- Closes the cell's bay in the belly of a small quadcopter; the owner opens it with a fingernail, without tools.
- Datum: middle of the opening's front edge, on the floor's outer face; y aft, z into the craft, in mm.
- Opening: 19.7 wide, 85 long, in a floor 1.0 thick. The bay is 10.2 deep.
- Pockets above the floor, 1.75 deep: 9.6 wide at the front edge, 12.6 wide at the rear.
- Nail notch in the floor behind the rear edge: 6.4 wide, 3 long.
- Side recesses in the floor's outer face, centred at y 42.5: 14.4 long, 1.65 deep, open at the body's sides, 11.2 from the middle.
- Cell: 18 × 58 × 7.5, 13 g, centred at y 30.5, underside at z 2.0, pressed down by foam. It warms at 3.8 A and needs air.
- The belly may be pushed from outside.
- Tool without side cores; 50,000 a year.

A door that hooks in front and snaps behind needs no loose parts, so I mould it in one piece of ABS, 1.2 mm thick. A 9 mm tongue reaches 1.2 mm over the floor at the front. Two ears in the side recesses keep a push from driving the hatch into the bay.

The latch has to give 0.75 mm for its barbs to clear the floor. I fold it into a hairpin with 1 mm legs about 7 mm high. Both legs bend, so the strain is 0.75 × 1 × 0.75 / 7² = 1.1 %; a single leg would see twice that. A 1.3 mm gap leaves it room to move. The cavity's steel rises into the hairpin as a tapered blade, so no side core is needed.

Eight slots of 12 × 3 mm let air in. Two rails 0.8 mm high hold the cell off them.

CAD program (CadQuery, mm):

```python
"""Hatch. Its tongue hooks over the floor in front, and it swings shut on the latch; two ears keep it from being pushed in, and two rails hold the cell off its slots.
The brief's datum lies at (0, -27.5, 0.6) here; the axes point the same way."""

import cadquery as cq

SHUT_OFF = 3.0  # the lean of an edge at which the halves of a mould close on each other, as at the sides of the latch
WALL = 1.0
GAP = 0.1
FLOOR_Z = 0.6
SPINE_X = 11.0
BAY_X = 9.85
BAY_Y = (-27.5, 57.5)
CELL_Y = 3.0
CELL_RIB = 1.1
RAIL_X, RAIL_HEIGHT = 7.0, 0.8
HATCH_SLOTS, HATCH_SLOT, HATCH_PITCH, EAR_Y, EAR_LENGTH, EAR_THICK, HATCH_PLAY = 8, (12.0, 3.0), 7.2, 15.0, 14.0, 1.4, 0.25
HATCH_TOP_Z, TONGUE_WIDTH, TONGUE_REACH, TONGUE_THICK = 1.8, 9.0, 1.2, 1.2
LATCH_WIDTH, LATCH_TOP_Z, LATCH_TRAVEL, BARB, NAIL_NOTCH = 12.0, 9.5, 1.3, 0.75, (6.4, 3.0)
FLOOR_TOP_Z = FLOOR_Z + WALL


def hatch_feature(y, outline, x0, x1):
    """An outline of (distance behind y, height[, radius]), drawn across the hatch from x0 to x1."""
    feature = (
        cq.Workplane("YZ", origin=(x0, 0, 0))
        .polyline([(y + p[0], p[1]) for p in outline])
        .close()
        .extrude(x1 - x0)
    )
    for behind, height, *radius in outline:
        if radius:
            corner = cq.selectors.NearestToPointSelector(((x0 + x1) / 2, y + behind, height))
            feature = feature.edges(corner).fillet(radius[0])
    return feature


def hatch_latch():
    """A hairpin spring. A fingernail pushes its outer leg forward; the cell's weight only turns the barbs further over the floor."""
    outer, inner = -HATCH_PLAY, -HATCH_PLAY - WALL - LATCH_TRAVEL
    bend, half = LATCH_TOP_Z - WALL, LATCH_WIDTH / 2
    hairpin = [(outer, FLOOR_Z), (outer, FLOOR_TOP_Z), (outer - 0.15, LATCH_TOP_Z, 1.4), (inner - 0.85, LATCH_TOP_Z, 1.4), (inner - WALL, HATCH_TOP_Z, 0.4), (inner - 2 * WALL, HATCH_TOP_Z),
               (inner - 2 * WALL, FLOOR_Z), (inner, FLOOR_Z), (inner + 0.15, bend, 0.45), (outer - WALL - 0.15, bend, 0.45), (outer - WALL, FLOOR_Z)]
    barb = [(outer - 0.5, FLOOR_TOP_Z), (BARB, FLOOR_TOP_Z), (BARB, FLOOR_TOP_Z + 0.5), (outer - 0.5, FLOOR_TOP_Z + 3.2)]
    left = hatch_feature(BAY_Y[1], barb, NAIL_NOTCH[0] / 2, half - 3 * GAP)
    return (
        cq.Workplane("XY", origin=(0, BAY_Y[1] - 2.5, FLOOR_Z))
        .rect(LATCH_WIDTH, 7)
        .extrude(HATCH_TOP_Z - FLOOR_Z)
        .faces(">Z")
        .workplane(origin=(0, BAY_Y[1] - 2.5, 0))
        .rect(LATCH_WIDTH, 7)
        .extrude(LATCH_TOP_Z + 1 - HATCH_TOP_Z, taper=SHUT_OFF)
        .intersect(hatch_feature(BAY_Y[1], hairpin, -half - 1, half + 1))
        .union(left)
        .union(left.mirror("YZ"))
    )


half, (front, back) = BAY_X - 0.2, BAY_Y
tongue = [(-TONGUE_REACH, FLOOR_TOP_Z), (1.3, FLOOR_TOP_Z), (1.3, FLOOR_TOP_Z + TONGUE_THICK, 0.3), (-TONGUE_REACH, FLOOR_TOP_Z + TONGUE_THICK, 0.3)]

plate = (
    cq.Workplane("XY", origin=(0, (front + back) / 2, FLOOR_Z))
    .box(2 * half, back - front - 2 * HATCH_PLAY, HATCH_TOP_Z - FLOOR_Z, centered=(True, True, False))
    .edges("|Z")
    .fillet(0.5)
    .faces(">Z")
    .workplane(origin=(0, CELL_Y, 0))
    .rarray(HATCH_PITCH, HATCH_PITCH, 1, HATCH_SLOTS)
    .slot2D(*HATCH_SLOT)
    .cutThruAll()
    .faces(">Z")
    .workplane(origin=(0, back, 0))
    .rect(LATCH_WIDTH + 2 * WALL, 2 * (HATCH_PLAY + WALL + LATCH_TRAVEL))
    .cutThruAll()
)
rail = cq.Workplane("XY", origin=(RAIL_X, front + 1, HATCH_TOP_Z)).box(CELL_RIB, back - front - 2, RAIL_HEIGHT, centered=False)
ear = cq.Workplane("XY", origin=(half - 0.5, EAR_Y - EAR_LENGTH / 2, FLOOR_Z)).box(SPINE_X + GAP - half + 0.5, EAR_LENGTH, EAR_THICK, centered=False)

result = (
    plate
    .union(rail)
    .union(rail.mirror("YZ"))
    .union(ear)
    .union(ear.mirror("YZ"))
    .union(hatch_feature(front, tongue, -TONGUE_WIDTH / 2, TONGUE_WIDTH / 2))
    .union(hatch_latch())
)
```
